A packed parachute lies in a bay on a survey aircraft's back, on a tray that springs upward when the door is released. Design the side wall that keeps bag and tray from catching on frames and cables.

x is measured from the centreline, y from the front frame's rear face, z from the belly datum. The rear frame's front face is at y 306. Both frames are 3 mm thick, with slots at x 39.9 to 42.1 and z 79.9 to 92.1 and 103.9 to 119.1. A middle frame leaves only x 40 to 41.1 free for the wall. The tray's edge runs at x 39.5; its underside rests at z 78 and only rises. The door's keels come down to z 148 in front and z 131 at the rear. The wall guides fabric and carries no other load. We need 120 a year.

Thickness is settled by the middle frame, which leaves 1.1 mm. I use 1 mm birch plywood, laser-cut; it is stiff enough to guide a fabric bag and presents a flat face for the bag to slide on.

The lower edge is at z 75, 3 mm under the resting tray, so the tray's edge faces the wall from the start of its travel and can't hook under it. The upper edge slopes with the door, from z 146 in front to z 129 at the rear. That is 2 mm below the line of the door's keels, so the wall never holds the door off its seat.

Two tabs at each end go 3 mm into the frames. The slots are wider than the sheet, so the tabs are bonded against their inner sides. With a glue line of 0.1 mm, that sets the wall's face at x 40 and leaves the tray 0.5 mm of clearance.

The part in build123d (millimetres):

```python
"""Bay wall, drawn flat: x here is the brief's y plus 593, y here is the brief's z, and z here runs through the sheet."""

import math
from build123d import *

PLY = 3
LINER = 1
DOOR_Y = 557
DOOR_Z = 155
DOOR_SLOPE = 3.2
BAY_Y = (593, 899)
WALL_Z = 75
WALL_TABS = ((80, 92), (104, 119))
KEEL_DROP = 5


def rect(u0, u1, v0, v1, r=0, play=0):
    (u0, u1), (v0, v1) = sorted((u0, u1)), sorted((v0, v1))
    face = Face.make_rect(u1 - u0 + 2 * play, v1 - v0 + 2 * play, Plane(((u0 + u1) / 2, (v0 + v1) / 2, 0)))
    return face.fillet_2d(r, face.vertices()) if r else face


def door_z(y):
    return DOOR_Z - (y - DOOR_Y) * math.tan(math.radians(DOOR_SLOPE))


def bay_top(y):
    return door_z(y) - KEEL_DROP - 2


y0, y1 = BAY_Y
with BuildPart() as wall:
    with BuildSketch():
        Polygon((y0, WALL_Z), (y1, WALL_Z), (y1, bay_top(y1)), (y0, bay_top(y0)), align=None)
        add([rect(y0 - PLY, y1 + PLY, *tab) for tab in WALL_TABS])
    extrude(amount=LINER)

result = wall.part
```
